We need a small block that fills the gap between the two wings of a robot arm's foot and gives the turning shoulder something to settle on if its joint has play. Take the turning axis at table level as datum, x forward.

The gap is 18.4 mm wide up to x = 0 and widens evenly to 46 mm at x = 25.5. The wings are 15 mm high. The shoulder's underside sweeps over at z = 20.5, 110° each way, and must not rub in normal use. Leads pass behind x = −9. M2 × 6 tapping screws can enter the wings at x = 6.5, y = ±12.7, z = 9, running back and outward at 45°.

Should the shoulder settle, the block carries the arm and its payload, 8 N. It is used indoors up to 35 °C. Make 1,000 a year.

The widening gap suggests a wedge: pushed back from the front, it stops against both wings at once. It runs from x = 3 to 12 and its flanks follow the gap's slope.

A pad reaches back from it to x = −8, short of the leads. Its top is at z = 20, which leaves 0.5 mm under the shoulder, and its underside clears the wings by 0.3 mm. That makes the pad 4.7 mm thick, ample for 8 N.

I print it in PLA on its front face. The pad then stands upright, and the pocket that hollows the wedge opens to the top, so neither needs support. A 3 mm wall closes the front.

The two screws clamp 2 mm of plastic. Their head seats are cut through to the front, where a screwdriver reaches them.

The part in build123d (millimetres):

```python
"""Base attachment."""

from build123d import *

GROOVE_PLAY = 0.3
SWING_PLAY = 0.5
LEAD_IN = 0.6
M2_CLEAR, M2_HEAD, M2_GRIP = 2.2, 4.2, 2
THROAT_HALF = 9.2
WING_TOP = 15
WING_TOE = 25.5
TOE_HALF = 23
WEDGE_SLOPE = (TOE_HALF - THROAT_HALF) / WING_TOE
WEDGE_BACK, WEDGE_FRONT, WEDGE_BEVEL, PAD_BACK, PAD_HALF = 3, 12, 2, -8, 11
WEDGE_WALL = 3
WEDGE_POCKET_HALF = 5.5
WEDGE_SCREW_AT = 6.5
WEDGE_SCREW_HIGH = 9
YOKE_LOW = 20.5
WEDGE_SCREWS = [Plane((WEDGE_SCREW_AT, way * (THROAT_HALF + WEDGE_SCREW_AT * WEDGE_SLOPE), WEDGE_SCREW_HIGH), (0, 0, 1), (1, -way, 0)).offset(M2_GRIP) for way in (1, -1)]
CUT = Mode.SUBTRACT


def outline(plane, corners):
    """A closed outline; a corner with a third number is rounded to that radius."""
    with BuildSketch(plane) as sketch:
        Polygon(*[c[:2] for c in corners], align=None)
        for x, y, radius in [c for c in corners if len(c) == 3]:
            fillet(sketch.vertices().sort_by_distance((x, y, 0))[0], radius)
    return sketch.sketch


def mirrored(half):
    """The corners of a whole outline from those on its +y side."""
    return half + [(c[0], -c[1], *c[2:]) for c in reversed(half) if c[1]]


def oblong(plane, xs, ys):
    return outline(plane, [(xs[0], ys[0]), (xs[1], ys[0]), (xs[1], ys[1]), (xs[0], ys[1])])


def rounds(plane, places, d, point=None):
    """Circles, or teardrops pointed at that angle for holes that lie on the printer."""
    with BuildSketch(plane) as sketch:
        with Locations(*places):
            Circle(d / 2)
            if point is not None:
                Rectangle(d / 2, d / 2, rotation=point - 45, align=Align.MIN)
    return sketch.sketch


top, under = YOKE_LOW - SWING_PLAY, WING_TOP + GROOVE_PLAY
with BuildPart() as wedge:
    extrude(outline(Plane.XY, mirrored([(x, THROAT_HALF + x * WEDGE_SLOPE) for x in (WEDGE_FRONT, WEDGE_BACK)])), top)
    chamfer(wedge.edges().filter_by(Axis.Y).group_by(Axis.Z)[-1].sort_by(Axis.X)[-1], WEDGE_BEVEL)
    chamfer(wedge.edges().filter_by(Axis.Z), LEAD_IN)
    extrude(oblong(Plane.XY, (WEDGE_BACK, WEDGE_FRONT - WEDGE_WALL), (-WEDGE_POCKET_HALF, WEDGE_POCKET_HALF)), under, mode=CUT)
    pad = mirrored([(WEDGE_BACK + 2, PAD_HALF), (PAD_BACK, PAD_HALF, PAD_HALF - 3.5)])
    extrude(outline(Plane.XY.offset(under), pad), top - under, dir=(0, 0, 1))
    for seat in WEDGE_SCREWS:
        extrude(rounds(seat, [(0, 0)], M2_CLEAR), -2 * M2_GRIP, mode=CUT)
        extrude(rounds(seat, [(0, 0)], M2_HEAD), WEDGE_FRONT, mode=CUT)

result = wedge.part
```
